A drone drops this container on a fire. In the air, gas bursts a disc in its nose and blows the powder out. It is used once.

- Contents: 5.5 kg of powder and a gas bottle 30 mm across and 200 mm long, hung from the top.
- Pressure: up to 2.2 bar for a moment.
- It is lowered from above through a 216 mm ring, 6 mm thick, whose underside lies 27 mm above the bolts' flat tops.
- Two opposite 10 mm bolts with flat tops carry it, 276 mm above its nose. Their tips stand 90 mm from its axis and draw back to 110 mm. It must pass them while they are out, and not fall through.
- A hard landing puts 0.6 kN on each bolt.
- Bought weld-in necks need a 44 mm hole on top and an 84 mm hole with a 104 mm flat in the nose.
- A tail cap snaps on near the top.
- 100 a year.

A closed, hollow body at 100 a year suits rotational moulding, in HDPE, which also takes the weld-in necks. The wall is 3 mm. Where it comes out a fifth thin, 2.2 bar gives 0.22 × 84 / 2.4 = 7.7 MPa in the round part. Where the stiff collar holds it, the wall bends as well, which makes about 16 MPa; HDPE yields near 20 MPa.

The body is plain and round, 174 mm across from the nose up to the cone. It slides down between the extended bolts, whose tips stay 3 mm clear. A solid HDPE collar round it, 212 mm across and 70 mm high, comes to rest on them, 2 mm clear of the ring all round. 14 mm of its flat underside lies on each bolt. Over an 8 mm flat, 0.6 kN presses with about 5 MPa. The collar is welded on along its top edge only, so that no bead stands in the bolts' way; a 4 mm bead, 547 mm long, bears the 1.2 kN of both bolts with 0.5 MPa.

The collar's height keeps the canister up if one bolt fails. It then tips on the other bolt until the collar jams in the ring, at 9.6° at most. The far side drops 194 × sin 9.6° = 32 mm, and the ring's top lies 33 mm above the bolts, so the collar must reach (33 + 32) / cos 9.6° = 66 mm above them. One of 40 mm would slip through the ring, and the canister would fall. The part weighs about 1.5 kg, 0.6 kg more than a fluted one.

A 212 mm body with two flutes for the bolts would hold more, but it wouldn't bear the pressure. Its round wall would pull with 0.22 × 104.5 = 23 N per mm, 19 mm outside the flute's floor. That bends a 3 mm wall with 23 × 19 / 1.5 = 291 MPa; the flute's ends take some of it, but the flutes would still be forced outward and might tear before the disc bursts.

The round body holds about 8.7 litres, of which the powder takes about 7. The gas bottle dips some 50 mm into it, so the head is screwed in while the powder is still loose. With the room between the grains, the gas has about 5 litres to fill instead of the fluted body's 9. At the same flow the disc would burst after 1.2 × 5.4 / 8.9 = 0.7 s, about 4.5 m under the aircraft instead of 10. So the discharge head must be ordered with six tenths of its present flow, and a trial drop must show that the disc bursts 10 m down and the powder still comes out.

The nose is rounded and ends in a flat for the outlet neck. The top narrows in a cone to a 58 mm neck, with a 62 mm bead for the cap to snap under. Both holes are cut in a jig after moulding. Three shallow grooves run round the collar.

The part in OpenSCAD (millimetres):

```openscad
/*
Canister. Z points up; the nose's flat lies at z = 15 and the collar's underside at z = 291.

It empties in the air, so it is let go from 20 m or more. Its fall pulls the lanyard of the discharge head; 1.2 s later and 10 m under the aircraft
the gas, let in at six tenths of the head's present flow, stands at 2 bar, the disc in the nose bursts, and the powder is blown down on the fire. The round wall then bears 7.7 MPa where it is a fifth thin.
*/

$fn = 360;
eps = 0.01;

ARM_Z = 540;
FRAME_H = 56;
FRAME_Z = ARM_Z - FRAME_H / 2;
CANISTER_R = 106;
CANISTER_Z = 244;
CANISTER_WALL = 3;
CONE_Z = 386;
NECK_Z = 458;
NECK_R = 31;
NECK_TOP = 492;
SEAM_Z = [333, 342, 351];
SEAM_DEPTH = 0.6;
BODY_R = 87;
COLLAR_TOP = 361;  // the body passes between the release bolts; the collar round it rests on them, and is high enough to jam in the ring if one fails
NOSE_R = 56;
NOSE_Z = 15;
KNEE_Z = 48;
OUTLET_HOLE = 84;
FILLER_D = 44;
BEAD_Z = 479;
BOLT_Z = 20;
BOLT_FLAT = 3;

LEDGE_Z = FRAME_Z + BOLT_Z + BOLT_FLAT - CANISTER_Z;

// Corners (radius, height) or (radius, height, fillet), anticlockwise.
CANISTER = [
    [0, NOSE_Z],
    [NOSE_R, NOSE_Z, 8],
    [BODY_R, KNEE_Z, BODY_R - 1],
    [BODY_R, CONE_Z, 12],
    [NECK_R - 2, NECK_Z + 6, 6],
    [NECK_R - 2, BEAD_Z - 2, 2],
    [NECK_R, BEAD_Z, 4],
    [NECK_R, NECK_TOP, 4],
    [0, NECK_TOP]
];

function xy(p) = [p[0], p[1]];
function fillet(p) = len(p) > 2 ? p[2] : 0;
function unit(v) = v / norm(v);

// Points of the fillet of radius r at corner p; a and b point to its neighbours.
function arc(p, a, b, r) =
    let (
        half = acos(a * b) / 2,
        c = p + unit(a + b) * r / sin(half),
        s = p + a * r / tan(half) - c,
        start = atan2(s[1], s[0]),
        sweep = sign(cross(-a, b)) * (180 - 2 * half),
        n = max(8, ceil($fn * abs(sweep) / 360))
    )
    [for (i = [0 : n]) c + r * [cos(start + sweep * i / n), sin(start + sweep * i / n)]];

// The face inside corners (x, y) or (x, y, radius).
module outline(points) {
    n = len(points);
    polygon([
        for (k = [0 : n - 1])
            let (
                p = xy(points[k]),
                r = fillet(points[k]),
                a = unit(xy(points[(k + n - 1) % n]) - p),
                b = unit(xy(points[(k + 1) % n]) - p)
            )
            each (r > 0 ? arc(p, a, b, r) : [p])
    ]);
}

// Corners moved inward by a wall's thickness; they run anticlockwise.
function inset(points, by) =
    let (n = len(points))
    [
        for (k = [0 : n - 1])
            let (
                p = xy(points[k]),
                r = fillet(points[k]),
                a = unit(p - xy(points[(k + n - 1) % n])),
                b = unit(xy(points[(k + 1) % n]) - p),
                s = a + b,
                q = p + [-s[1], s[0]] * by / (1 + a * b)
            )
            [q[0], q[1], r > 0 ? r - sign(cross(a, b)) * by : 0]
    ];

module seams(r, half) {
    for (z = SEAM_Z)
        polygon([[r + SEAM_DEPTH, z - half], [r + SEAM_DEPTH, z + half], [r - SEAM_DEPTH, z]]);
}

module canister_body() {
    difference() {
        union() {
            outline(CANISTER);
            translate([NECK_R - 2.5, BEAD_Z - 1])
                square([2.5, 4]);
            // solid collar, welded on along its top edge
            outline([
                [BODY_R - 1, LEDGE_Z],
                [CANISTER_R, LEDGE_Z, 2],
                [CANISTER_R, COLLAR_TOP],
                [BODY_R - 1, COLLAR_TOP]
            ]);
        }
        seams(CANISTER_R, 2);
    }
}

module canister_room(wall) {
    points = inset(CANISTER, wall);
    last = len(points) - 1;
    outline([
        for (k = [0 : last])
            k == 0 || k == last ? [-eps, points[k][1]] : points[k]
    ]);
}

module canister() {
    rotate_extrude()
        difference() {
            canister_body();
            canister_room(CANISTER_WALL);
            // filler
            translate([-eps, NECK_TOP - 2 * CANISTER_WALL])
                square([FILLER_D / 2 + eps, 2 * CANISTER_WALL + eps]);
            // outlet
            translate([-eps, NOSE_Z - eps])
                square([OUTLET_HOLE / 2 + eps, 2 * CANISTER_WALL + eps]);
        }
}

canister();
```
